While a technician works inside a buoy, its top-hinged hatch must stay up by itself, though the buoy rolls.

- One end turns on an M6 bolt on the hatch. The other end works on a fixed M6 bolt on the wall. Both bolts are parallel to the hinge.
- Distance between bolt centres: 101 mm with the hatch shut, about 310 mm at 98 degrees open, which is the end of travel.
- Must stop the hatch there and lock it, and be released by hand.
- Friction washers, 12 mm across, bear on both faces at each bolt.
- The open hatch weighs about 6 kg and pushes along this part with about 100 N.
- Salt air.
- Yearly need: 60.

The distance between the bolts triples, so a plain strut will not do. A flat bar with a hole at the hatch end and a long slot for the wall bolt gives the travel in one piece. The slot starts 95 mm from the hole, 6 mm short of the shut position, so it never holds the hatch off its seal. It ends at about 310 mm and is the stop.

At that end a notch steps 7 mm sideways. Pressed over the bolt, it locks the hatch; lifting the bar frees it.

The bar is 32 mm wide, which leaves 12.8 mm on each side of the 6.4 mm slot and almost 6 mm beyond the notch. In 3 mm stainless 316 it buckles at about π² × 193,000 × 58/310² = 1,100 N, eleven times the load. Laser cutting makes the whole shape from sheet.

The model, in CadQuery:

```python
"""Stay."""

import math

import cadquery as cq

TOWER_WALL = 8
HINGE_T = 2
HINGE_PIN = 4
HINGE_AXIS = HINGE_PIN / 2 + HINGE_T
HATCH_SWING = math.radians(98)
STAY_X, STAY_W, STAY_T, STAY_HOLE, STAY_NOTCH = -120, 32, 3, 6.4, 7
STAY_HATCH_Y = -150
STAY_WALL_Y = -250
STAY_EAR = 25
STAY_PIVOT = cq.Vector(STAY_X, STAY_HATCH_Y, HINGE_AXIS - STAY_EAR)
STAY_PIN = cq.Vector(STAY_X, STAY_WALL_Y, -TOWER_WALL - STAY_EAR)
STAY_SWUNG = cq.Vector(
    STAY_X,
    STAY_PIVOT.y * math.cos(HATCH_SWING) + STAY_PIVOT.z * math.sin(HATCH_SWING),
    STAY_PIVOT.z * math.cos(HATCH_SWING) - STAY_PIVOT.y * math.sin(HATCH_SWING),
)
STAY_OPEN = (STAY_SWUNG - STAY_PIN).Length
STAY_SLOT = (round((STAY_PIN - STAY_PIVOT).Length) - 6, round(STAY_OPEN, 1))

stay = (
    cq.Workplane("XY")
    .moveTo(STAY_SLOT[1] / 2, 0)
    .slot2D(STAY_SLOT[1] + STAY_W, STAY_W)
    .extrude(STAY_T)
    .moveTo(0, 0)
    .circle(STAY_HOLE / 2)
    .cutBlind(STAY_T)
    .moveTo(sum(STAY_SLOT) / 2, 0)
    .slot2D(STAY_SLOT[1] - STAY_SLOT[0] + STAY_HOLE, STAY_HOLE)
    .cutBlind(STAY_T)
    .moveTo(STAY_SLOT[1], STAY_NOTCH / 2)
    .slot2D(STAY_NOTCH + STAY_HOLE, STAY_HOLE, 90)
    .cutBlind(STAY_T)
)

result = stay
```
